The rotor core of a servo motor is stacked from 100 equal layers, 50 mm in all; you design the layer. It carries eight magnet poles in two rows, each on half the stack. The rows are turned 7.5 degrees against each other, evenly about the key, and one pattern must serve both.

Magnets: 36 wide, flat-backed, 5 thick in the middle and 1.2 at the edges, their backs 54 from the axis. They are glued and bound with aramid roving, wound on taut to a band of 118 inside diameter over their middles, but need locating sideways. Shaft: 50 across, with a 14 mm key at 0 degrees whose top is 28.5 from the axis.

Peak torque is 55 N m, top speed 3,000 rpm. The axis starts and stops all day, so keep inertia low. We use 300,000 layers a year.

Electrical steel of 0.5 mm, stamped in a progressive die, suits both the magnetic job and 300,000 a year.

The layer is 116 mm across, with eight flat seats 36.2 mm wide, which leave 0.1 mm beside each magnet. The ribs left between the seats stand 1.1 mm above them, just under the magnet's edge, and locate it while the glue sets. The band is wound taut, and would run straight from magnet to magnet, 57.9 mm from the axis midway. The ribs reach 58 mm, so it just rests on their round crests. That does no harm: it still bears on about nine tenths of each magnet's width.

The seats are turned 3.75 degrees from the keyway. Half the stack is simply turned over, and the rows then lie 7.5 degrees apart from one tool.

Eight holes of 16 mm on an 81 mm circle take about 0.6 kg off the core. They lie behind the poles' middles, where the flux parts to both sides, so the path between poles stays solid. The keyway leaves 3.7 mm to the nearest hole.

CAD program (CadQuery, mm):

```python
"""Rotor lamination. The magnets lie in seats between ribs. These stand half the skew off the keyway, so that the half stack that is turned over gives the whole skew."""

import cadquery as cq

SHEET = 0.5
POLES, SKEW, CORE_FLATS, CORE_BORE = 8, 7.5, 108, 50
CORE_HOLE_D, CORE_HOLE_CIRCLE, CORE_KEY = 16, 81, (14, 9, 50, 5.5)
MAGNET_WIDE = 36
MAGNET_THICK = 5
MAGNET_PLAY = 0.1
CORE_D = 116


def keyed_bore(diameter, key):
    """A bore with its DIN 6885 keyway toward +x."""
    wide, high, _, deep = key
    keyway = cq.Workplane("XY").box(
        diameter / 2 - deep + high + 0.3, wide + 0.02, SHEET, centered=(False, True, False)
    )
    return cq.Workplane("XY").circle(diameter / 2).extrude(SHEET).union(keyway)


seats = (
    cq.Workplane("XY")
    .polarArray((CORE_FLATS + MAGNET_THICK) / 2, SKEW / 2, 360, POLES)
    .rect(MAGNET_THICK, MAGNET_WIDE + 2 * MAGNET_PLAY)
    .extrude(SHEET)
)

holes = (
    cq.Workplane("XY")
    .polarArray(CORE_HOLE_CIRCLE / 2, 0, 360, POLES)
    .circle(CORE_HOLE_D / 2)
    .extrude(SHEET)
)

lamination = (
    cq.Workplane("XY")
    .circle(CORE_D / 2)
    .extrude(SHEET)
    .cut(seats)
    .cut(keyed_bore(CORE_BORE, CORE_KEY))
    .cut(holes)
)

result = lamination
```
